A laboratory granulator of 260 kg on four castors needs an upright at each front corner of its welded cabinet frame, 60 a year, to tie the deck's rails to the base rails. Measured up from the floor sheet, rails of 40 mm square 304 tube meet it from the rear and from the side at centre heights of 20 and 683.5 mm, with their outer faces flush with its own; the deck sheet's underside lies at 716.2 mm, and the stainless skin covers both outer faces and has an inside radius of 3 mm along every folded edge. The machine is washed in place, and on a door sill one post may take half its weight, doubled for the jolt: 260 × 9.81 / 2 × 2 = 2,550 N.

Strength asks little of this post: 2,550 N on 426 mm² of section is 6 MPa. What sets its width is the rails. As a 40 × 40 × 3 mm tube it gives them a face of their own width to butt against, and all outer faces lie in one plane for the skin.

The tube is 304, like the rails, so it welds to them without a change of metal and needs no paint where water gets in. It is sawn square and passivated with the welded frame.

The length is 710.2 mm, which leaves 3 mm to the floor sheet and 3 mm to the deck. A post of the full 716.2 mm would foul the skin's inside bends. The upright bend is cleared by the tube's own 5 mm corners, which are larger than the skin's 3 mm radius. It needs no holes, because every joint is a weld.

CAD program (FreeCAD, mm):

```python
"""Front post. z = 0 is its lower end, 3 mm above the floor sheet from which the brief measures."""

import FreeCAD as App
import Part
from FreeCAD import Vector

SKIN = 1.9
SKIRT_Z = 100
DECK_Z = 820
BEND_R = 3
TUBE, TUBE_WALL, TUBE_R = 40, 3, 5
POST_END = SKIN + BEND_R


def rounded(w, h, r, length):
    box = Part.makeBox(w, h, length, Vector(-w / 2, -h / 2, 0))
    corners = [e for e in box.Edges if e.BoundBox.ZLength > length / 2]
    return box.makeFillet(r, corners)


def square_tube(length, size=TUBE, wall=TUBE_WALL, r=TUBE_R):
    outer = rounded(size, size, r, length)
    inner = rounded(size - 2 * wall, size - 2 * wall, r - wall, length)
    return outer.cut(inner)


result = square_tube(DECK_Z - SKIRT_Z - 2 * POST_END)
Part.show(result)
```
